Needed: the short shaft that turns a roller brush from a belt pulley, with the roller pulling off it endways without tools. Zero is the inner face of the inner bearing, positive outward. Two ball bearings, 12 bore, 8 wide, inner rings 17.1 across, sit at 0 to 8 and 16 to 24. The pulley has a 12 mm bore and a set screw at 28.5; its belt runs at 40 and the pulley ends at 48. Inward, the roller's core has a 20.2 mm bore with its floor at −25.5, and a cross slot 5.1 wide and 32 long from −3 to −20. The roller floats 1.5 mm each way. Peak torque is 5 N m, the belt pulls about 300 N, and a bump puts 330 N on the roller's end. Wet, with detergent. Two per robot, 2,000 a year.

The roller must slide off, so torque passes through a cross pin into its slot. The shaft is turned from stainless 304, 73 mm long. Its head is 20 mm in diameter, to centre the core, and ends at −24, which leaves 1.5 mm for the float. A reamed 4.98 mm hole at −15 holds a 5 mm pin by press fit; the pin stays at least 1 mm off the slot's bottom as the roller floats. Behind the head a 16 mm shoulder bears on the inner ring only. The bearing seats are 12.01 mm, a light press, and past them the shaft drops to 11.98 so the pulley slides on. A milled flat from 25 outward takes the set screw. The belt, 20 mm outside the outer bearing's middle, gives 300 × 20 = 6,000 N mm over 170 mm³, so 35 MPa; the bump gives about the same at the inner bearing.

CAD program (build123d, mm):

```python
"""Drive shaft. Its axis is z, positive outward; the brief's zero, the inner face of the inner bearing, is at z = 238."""

import math
from build123d import *

def slab(x=(-500, 500), y=(-500, 500), z=(0, 1200)):
    return Solid.make_box(x[1] - x[0], y[1] - y[0], z[1] - z[0], Plane((x[0], y[0], z[0])))


X, Y, Z = Vector(1, 0, 0), Vector(0, 1, 0), Vector(0, 0, 1)


def at(x, y, z, way=Z):
    """A place whose z points this way."""
    return Location(Plane((x, y, z), Y if abs(Vector(way).X) > 0.9 else X, way))


def drill(places, d, deep=12, above=1):
    """Holes from each place along its -z."""
    add([Solid.make_cylinder(d / 2, deep + above, Plane(p).offset(-deep)) for p in places], mode=Mode.SUBTRACT)


def block(x, y, z, r=0, mode=Mode.ADD):
    with BuildPart(mode=Mode.PRIVATE) as box:
        add(slab(x, y, z))
        if r:
            fillet(box.edges().filter_by(Axis.Z), r)
    add(box.part, mode=mode)


def outline(points, radius=0):
    """A flat shape; a third number rounds that corner differently."""
    edges, corners = [], []
    for k, point in enumerate(points):
        p, a, b = (Vector(*points[i % len(points)][:2]) for i in (k, k - 1, k + 1))
        r, u, v = point[2] if len(point) > 2 else radius, (a - p).normalized(), (b - p).normalized()
        half = math.radians(u.get_angle(v)) / 2
        corners.append((p + u * (r / math.tan(half)), p + (u + v).normalized() * (r / math.sin(half) - r), p + v * (r / math.tan(half)), r))
    for (a, m, b, r), following in zip(corners, corners[1:] + corners[:1]):
        edges += [Edge.make_three_point_arc(a, m, b)] if r else []
        edges += [Edge.make_line(b, following[0])] if (b - following[0]).length > 1e-6 else []
    face = Face(Wire(edges))
    return face if face.normal_at().Z > 0 else -face


def spun(profile, mode=Mode.ADD):
    """Revolves a profile (radius, z) about z."""
    with BuildSketch(Plane.XZ, mode=Mode.PRIVATE) as sketch:
        add(outline(profile))
    revolve(sketch.sketch, Axis.Z, mode=mode)


PLATE_X = 253
PLATE_T = 5
BELT_W = 15
BELT_X = 270.5
OUT = PLATE_X + PLATE_T
BEARING = (12, 28, 8)
SHAFT_TIP = BELT_X + BELT_W + 1.5
BEARING_XS = (238, OUT + 4 - BEARING[2])
SHAFT_PROFILE = [(0, 214), (9, 214), (10, 215), (10, 236), (8, 236), (8, BEARING_XS[0]), (6.005, BEARING_XS[0]), (6.005, OUT + 4), (5.99, OUT + 4.5),
                 (5.99, SHAFT_TIP - 0.5), (5.5, SHAFT_TIP), (0, SHAFT_TIP)]  # m5 seats
DOG_X = 223
FLAT_X = 263
FLAT_R = 5

with BuildPart() as shaft:
    spun(SHAFT_PROFILE)
    block((FLAT_R, 7), (-6, 6), (FLAT_X, SHAFT_TIP), mode=Mode.SUBTRACT)
    drill([at(10, 0, DOG_X, X)], 4.98, 20)

result = shaft.part
```
